- Electrical barrier between the earthed steel top of a power supply and the live parts just under it.
- Heights are from the case's underside, lengths from its card end, widths from its centreline.
- The cover's inner face has a flat raised field at height 38.8, from -28 to 32.5 across and 17.5 to 170.5 along. Elsewhere it is at 39.2.
- Below: the main transformer, top at 37.1, from 52 to 88 along, a heat sink at up to 400 V, top at 36.8, from 92 to 183, and a choke, top at 36.1, from 175 to 201.
- Earthed spring fingers stand in windows of the cover from 181 to 190, 1 above the case's top. The bay presses them down by up to 1, and their tips then reach down to a height of about 38.2. They must not rub the barrier.
- Air inside reaches about 65 °C.
- 100,000 a year.

Only 2 mm of air separates the live heat sink from the cover, so a film closes the gap: flame-retardant polycarbonate, 0.4 thick and self-adhesive. It is cut on a steel-rule die and needs no fasteners.

It runs from 50 to 201 along the case, from just ahead of the transformer, past the end of the sink and as far as the end of the choke. It is 58 wide, which keeps it 1 to 1.5 inside the edges of the flat field, where it sticks fully.

Behind the field, at 170.5, the earthed fingers need room. The film is creased there and dips 3 degrees, so its free end hangs 30.5 x tan 3° = 1.6 lower. Under the fingers' tips, at 190, its top is at 38.8 - 19.5 x tan 3° = 37.8, about 0.4 below them when they are pressed down. The fingers can then flex without touching it.

A steeper dip would soon meet the parts below. As drawn, the film passes 0.9 above the end of the heat sink, and its own end stays 0.7 above the choke's top.

CAD program (FreeCAD, mm):

```python
"""Cover liner."""

import math
import FreeCAD as App
import Part
from FreeCAD import Vector

H = 40
T = 0.8  # sheet
RECESS_Y = (17.5, 170.5)
RECESS_D = 0.4
LINER_T = 0.4
LINER_R = 0.8
TOP_LINER_X, TOP_LINER_Y, TOP_LINER_DIP = (-27, 31), (50, 201), 3  # its end dips, in degrees, under the grounding fingers

z, crease = H - T - RECESS_D - LINER_T / 2, RECESS_Y[1]
angle = math.radians(TOP_LINER_DIP)
dip = (TOP_LINER_Y[1] - crease) * math.tan(angle)

# the bend at the crease: inner, middle and outer radius about one centre
r_in = 10 * LINER_R
r_mid = r_in + LINER_T / 2
r_out = r_in + LINER_T
bend_y, bend_z = crease - r_mid * math.tan(angle / 2), z - r_mid


def on_bend(r, a):
    """The point of the bend at radius r, turned by a from the vertical."""
    return Vector(TOP_LINER_X[0], bend_y + r * math.sin(a), bend_z + r * math.cos(a))


# half the sheet's thickness, square to the dipped end
dy, dz = LINER_T / 2 * math.sin(angle), LINER_T / 2 * math.cos(angle)

outer_bend = Part.Arc(on_bend(r_out, 0), on_bend(r_out, angle / 2), on_bend(r_out, angle))
inner_bend = Part.Arc(on_bend(r_in, angle), on_bend(r_in, angle / 2), on_bend(r_in, 0))
dipped_end = Part.makePolygon([
    on_bend(r_out, angle),
    Vector(TOP_LINER_X[0], TOP_LINER_Y[1] + dy, z - dip + dz),
    Vector(TOP_LINER_X[0], TOP_LINER_Y[1] - dy, z - dip - dz),
    on_bend(r_in, angle),
])
flat_end = Part.makePolygon([
    on_bend(r_in, 0),
    Vector(TOP_LINER_X[0], TOP_LINER_Y[0], z - LINER_T / 2),
    Vector(TOP_LINER_X[0], TOP_LINER_Y[0], z + LINER_T / 2),
    on_bend(r_out, 0),
])

profile = Part.Wire([outer_bend.toShape()] + dipped_end.Edges + [inner_bend.toShape()] + flat_end.Edges)
result = Part.Face(profile).extrude(Vector(TOP_LINER_X[1] - TOP_LINER_X[0], 0, 0))
Part.show(result)
```
